A crosshead on an air cylinder's rod moves up and down between two steel plates, and a roller on each side guides it in a vertical slot 16 mm wide. The roller turns on a steel journal of 7.95 mm that stands 9.5 mm out of the crosshead. Between the crosshead's side and the cover outside the slot there are 10 mm. Side load reaches about 200 N a roller when one jaw touches its workpiece first; travel is up to 35 mm, some 400 strokes a shift. Nobody will grease it, some dust gets in, and 50 are needed a year.

With 35 mm of travel the roller makes less than one turn a stroke, so a plain bearing is enough. Phosphor bronze runs on a steel pin without a separate bush and stands neglect. The pressure is low: 200 N ÷ (8 × 9.4 mm) = 2.7 MPa.

I turn it from bar and ream the bore to 8 mm, 0.05 mm over the journal. The outside is 15.7 mm, which leaves 0.3 mm in the slot. A roller that filled the slot would touch both flanks at once and slide instead of rolling.

The length of 9.4 mm leaves 0.6 mm of end float between crosshead and cover, and these two faces keep it on its pin without a clip. Chamfers of 0.5 mm at bore and rim ease it over the journal and into the slot. It needs no coating.

The part in CadQuery (millimetres):

```python
"""Roller."""

import cadquery as cq

LEAD_IN = 0.5
GUIDE_PIN_D = 8
ROLLER_D = 15.7
ROLLER_L = 9.4


roller = (
    cq.Workplane("XY")
    .circle(ROLLER_D / 2)
    .circle(GUIDE_PIN_D / 2)
    .extrude(ROLLER_L)
    .faces("<Z or >Z")
    .edges()
    .chamfer(LEAD_IN)
)

result = roller
```
